Where a drone's arm enters the body, dust and spray must stay out (IP54). We need 4,000 seals a year for this opening.

- The arm is a smooth round tube, 35 mm outside. The seal goes on over its inner end before the arm is fitted.
- The opening is 45 mm across and concentric with the tube. It is split level through the middle: half is in a lower shell, half in a cover that is lowered on last.
- The shell walls are 2.4 mm thick. From the split they lean inward by 2°, both upward and downward. Datum: the outer face at the split.
- Inside, a metal clamp begins 14 mm behind that face.
- The arm trembles in flight but does not slide.
- Sun, rinsing water and crop chemicals.

One closed ring seals better than two halves, and it can be closed because it slides on over the tube's end. EPDM stands up to sun, water and most spray mixes. The ring is compression-moulded, with two side cores to form the groove round it.

The bore is 33.5 mm, so the rubber grips the 35 mm tube by 0.75 mm a side. The groove's floor is 45.6 mm across, 0.3 mm a side more than the opening, so both shells squeeze it as they close.

Over the opening's 22.5 mm radius the walls lean by 0.8 mm. Wall and lean need 2.4 + 0.8 = 3.2 mm, and the groove is 3.6 mm wide.

The outer flange is 51 mm across and covers the edge of the opening. The inner one is 49 mm. A collar runs on along the tube to 8 mm outside the shell. Inside, the seal ends 5.8 mm behind the face, well clear of the clamp.

The part in OpenSCAD (millimetres):

```openscad
// Root seal.

$fn = 96;

TUBE_D = 35;
SEAL_NECK = 45;
SEAL_FLANGE = 51;

SEAL_GROOVE = [-3.3, 0.3];  // from the shell's face

bore = TUBE_D / 2 - 0.75;
neck = SEAL_NECK / 2 + 0.3;
flange = SEAL_FLANGE / 2;

rim_z = 3.5;
rim_r = 2;
lip_foot = [bore + 4.7, 4.5];

// The rim's rounding runs from the flange's side to its sloping top.
rim_turn = atan2(flange - lip_foot[0], lip_foot[1] - rim_z);
rim_centre = [flange - rim_r, rim_z - rim_r * tan(rim_turn / 2)];
rim_steps = 24;

rotate_extrude()
    polygon(concat(
        [
            [bore, -5.8],
            [flange - 1, -5.8],
            [flange - 1, SEAL_GROOVE[0]],
            [neck, SEAL_GROOVE[0]],
            [neck, SEAL_GROOVE[1]],
            [flange, SEAL_GROOVE[1]]
        ],
        [
            for (i = [0 : rim_steps])
                let (a = rim_turn * i / rim_steps)
                rim_centre + rim_r * [cos(a), sin(a)]
        ],
        [
            lip_foot,
            [bore + 4.3, 8],
            [bore, 8]
        ]
    ));
```
